The body of our small vise carries the fixed jaw and guides the sliding one. Datum: top of the bed, on the post's axis.

- Post: flat top 6.4 mm below datum, 16.4 mm across with an R0.8 edge; socket 10.1 mm square, 8.1 deep, R1.5, 3 degrees taper a side. An M5 × 12 screw comes up through it to 5 mm below datum. No turning play allowed.
- Lead screw: 8 mm, axis 12 mm up. Its 11.5 mm head bears at x −32.8, its washer at x −23. The clip reaches x −20.8.
- Sliding jaw: face 35.5 mm wide, from 22 to 29.3 mm up, meeting ours at x −11.3 and opening 25 mm. Its block starts 12 mm behind the face. Its T-slot is 10.4 and 15.9 mm wide, with lips 3.35 mm thick at the middle and a roof at 6.4.

At worst the work pushes with 1,000 N at 25.6 mm and the screw pulls 1,180 N. Yearly need: 50,000.

I die-cast the body in aluminium A380 with the parting in its middle plane. The T-rail then frees itself as the die opens sideways, and only bore and thread are machined. The die also needs two slides: one from below for the spigot, its ribs and the wall's pocket, and one from behind for the sunk seat under the screw's head.

The fixed jaw stands on a wall 10 mm thick and 17.5 wide, and overhangs washer and clip. At the 8.2 mm bore the wall sees 1,000 × 13.6 / (9.3 × 10² / 6), about 90 MPa. Gussets carry the wider jaw.

Between wall and rail the bed takes about 11.4 Nm. At 23 × 4.2 mm it would see about 170 MPa, above yield, so a keel 16 mm wide makes it 5.8 mm deep and brings this to about 110 MPa.

The rail's web is 10 mm wide and its flange 15.5, which leaves 0.2 mm a side in the slot. Below, a 15.4 mm shoulder sits on the post. The 9.8 mm spigot has eight ribs, 0.04 mm tight a side, that crush in the socket and stop the head turning.

CAD program (build123d, mm):

```python
"""Body."""

from math import radians, tan
from build123d import *

DRAFT = 1  # degrees, on die-cast outsides
CORE_DRAFT = 3  # degrees, on cores
LEAN = tan(radians(DRAFT))
EDGE_R = 0.6
MARK_D = 4
MARK_DEPTH = 0.2
POST_TOP = 48.6
WEB_Z, WEB_T = 38, 2.5  # the web in the post that the body is screwed to
SOCKET_W, SOCKET_R, SOCKET_LEAD = 10.1, 1.5, 0.3  # square, at its mouth
SOCKET_L = POST_TOP - WEB_Z - WEB_T
BED_Z = 55
BED_X0, BED_X1, BED_W, BED_T = -33, 39, 23, 4.2
WALL_X, WALL_W, WALL_BLEND = -23, 17.5, 1.2
FACE_X, JAW_W, JAW_Z0, JAW_Z1 = -11.3, 35.5, 22, 29.3
GUSSET_W, GUSSET_Z, GUSSET_LOW, GUSSET_TOP = 26.5, 18, 22.5, 29.2  # behind the jaw
GUSSET_LAP = 1  # how far the gussets reach into the jaw
RAIL_X0, RAIL_X1, RAIL_W, RAIL_WEB, RAIL_Z0, RAIL_Z1 = -0.7, 32.5, 15.5, 10, 3.5, 6.2
BED_MARK_X, SEAM_W, SEAM_H = -9, 0.4, 0.15  # ejector mark on the bed's edge, and the die's seam along its middle
SCREW_Z, BORE_D = 12, 8.2
BORE = Plane.YZ.offset(BED_X0) * Pos(0, SCREW_Z)
THRUST_D, THRUST_X = 12, BED_X0 + 0.2  # flat seat for the screw's head
KEEL_X0, KEEL_X1, KEEL_W, KEEL_Z = -29, 8.5, 16, -5.8  # stiffens the bed against the clamping moment
SHOULDER_D, SHOULDER_Z = 15.4, POST_TOP - BED_Z  # clamped on the post's top
SPIGOT_W, SPIGOT_L = SOCKET_W - 0.3, SOCKET_L - 0.6  # tapered like the socket, and clear of its floor
SPIGOT_Z = SHOULDER_Z - SPIGOT_L
CRUSH_R, CRUSH_Y, CRUSH_L, CRUSH = 0.6, 2.7, 6, 0.04  # ribs, tight in the socket, so that the head can't turn
FIX_D = 5
FIX_DRILL = 4.2
FIX_TAP_L = 10.2
FIX_DRILL_L = 11.5
POCKET_L, POCKET_W, POCKET_H = 4.6, 11, 11.1  # cores out the wall from below
SIDES = (1, -1)
UP = (Align.CENTER, Align.CENTER, Align.MIN)


def near(things, *points):
    """The vertex or edge that lies nearest to each point."""
    return [min(things, key=lambda t: (t.center() - Vector(p)).length) for p in points]


def outline(*corners):
    """A polygon through (u, v) or, where the corner is rounded, (u, v, radius)."""
    with BuildSketch() as shape:
        Polygon(*[c[:2] for c in corners], align=None)
        for u, v, *radius in corners:
            if radius:
                fillet(near(shape.vertices(), (u, v)), radius[0])
    return shape.sketch


def drafted(plane, shape, length, angle=DRAFT):
    """A sketch, extruded from a plane with draft."""
    with BuildPart() as solid:
        extrude(shape, length, dir=(0, 0, 1))
        draft(solid.faces().sort_by(Axis.Z)[1:-1], Plane.XY, angle)
    return plane * solid.part


def oblong(u0, u1, v0, v1, *radius):
    return outline((u0, v0, *radius), (u1, v0, *radius), (u1, v1, *radius), (u0, v1, *radius))


def cored(plane, width, height, radius, depth):
    """A die-cast pocket, or the plug that fits it: tapered from its mouth, with rounded corners and floor."""
    with BuildPart() as pocket:
        add(drafted(Plane.XY, oblong(-width / 2, width / 2, -height / 2, height / 2, radius), depth, CORE_DRAFT))
        fillet(pocket.edges().group_by(Axis.Z)[-1], EDGE_R)
    return plane * pocket.part


def wall_pocket():
    return cored(Pos((BED_X0 + WALL_X) / 2, 0, KEEL_Z), POCKET_L, POCKET_W, 2, POCKET_H)


machined = True

def leaning(x, z, width, dx, dz):
    return [(x + dx * y * LEAN, y, z + dz * y * LEAN) for y in (0, width / 2)]

with BuildPart() as body:
    # One half, drafted from the middle plane
    add(drafted(Plane.ZX, oblong(-BED_T, 0, BED_X0, BED_X1 + 1), BED_W / 2))
    with BuildSketch():  # the bed's round end
        with Locations((BED_X1 - BED_W / 2, 0)):
            Rectangle(BED_W, BED_W, align=Align.MIN)
            Circle(BED_W / 2, mode=Mode.SUBTRACT)
    extrude(amount=BED_W, both=True, mode=Mode.SUBTRACT)
    add(drafted(Plane.ZX, oblong(-1, RAIL_Z1, RAIL_X0, RAIL_X1), RAIL_WEB / 2))  # rail's web
    add(drafted(Plane.ZX, oblong(RAIL_Z0, RAIL_Z1, RAIL_X0, RAIL_X1), RAIL_W / 2))  # rail's flange
    add(drafted(Plane.ZX, oblong(-1, JAW_Z0, BED_X0, WALL_X), WALL_W / 2))  # wall
    add(drafted(Plane.ZX, oblong(KEEL_Z, -1, KEEL_X0, KEEL_X1), KEEL_W / 2))  # keel
    ConvexPolyhedron(  # gusset between wall and jaw
        leaning(BED_X0, JAW_Z0, WALL_W, 1, -1)
        + leaning(WALL_X, GUSSET_Z, WALL_W, -1, 0)
        + leaning(WALL_X + GUSSET_LAP, GUSSET_TOP, GUSSET_W, 1, -1)
        + leaning(WALL_X + GUSSET_LAP, GUSSET_LOW, GUSSET_W, -1, 0)
    )
    foot = ((BED_X0 + WALL_X) / 2, WALL_W / 2, 0), (WALL_X, WALL_W / 4, 0)
    blend = near(body.edges(), *foot)
    fillet([e for e in body.edges() if e.center().Y > 0.1 and e not in blend], EDGE_R)
    fillet(near(body.edges(), *foot), WALL_BLEND)
    with BuildPart() as jaw:
        add(drafted(Plane.ZX, oblong(JAW_Z0, JAW_Z1, WALL_X, 0), JAW_W / 2))
        split(bisect_by=Plane.YZ.offset(FACE_X), keep=Keep.BOTTOM)  # the gripping face has no draft
        fillet([e for e in jaw.edges() if e.center().Y > 0.1], EDGE_R)
    add(drafted(Plane.ZX, oblong(-1, SEAM_H, WALL_X - 1, RAIL_X0 + 1), SEAM_W / 2, CORE_DRAFT))  # seam
    mirror(about=Plane.XZ)
    with Locations((0, 0, SHOULDER_Z)):  # shoulder
        Cylinder(SHOULDER_D / 2, BED_T, align=UP)
    add(cored(Plane.YX.offset(-SHOULDER_Z), SPIGOT_W, SPIGOT_W, SOCKET_R, SPIGOT_L))  # spigot
    fillet(near(body.edges(), (0, SPIGOT_W / 2, SHOULDER_Z)), SOCKET_LEAD)
    with PolarLocations(SOCKET_W / 2 + CRUSH - CRUSH_R, 4):  # crush ribs
        with Locations(*[(0, s * CRUSH_Y, SHOULDER_Z) for s in SIDES]):
            Cylinder(CRUSH_R, 2 * CRUSH_L, rotation=(0, CORE_DRAFT, 0))
    add(wall_pocket(), mode=Mode.SUBTRACT)
    with Locations(Plane.XZ.offset(JAW_W / 2) * Pos((WALL_X + FACE_X) / 2, (JAW_Z0 + JAW_Z1) / 2)):
        Hole(MARK_D / 2, MARK_DEPTH)
    with Locations(Plane.XZ.offset(BED_W / 2) * Pos(BED_MARK_X, -BED_T / 2)):
        Hole(BED_T / 2 - EDGE_R, MARK_DEPTH)
    with Locations(BORE):
        Hole(THRUST_D / 2, THRUST_X - BED_X0)
    if machined:
        with Locations(BORE):
            Hole(BORE_D / 2, WALL_X - BED_X0 + 1)
        with Locations((0, 0, SPIGOT_Z)):  # M5 tapped hole
            Hole(FIX_D / 2, FIX_TAP_L)
            Hole(FIX_DRILL / 2, FIX_DRILL_L)

result = body.part
```
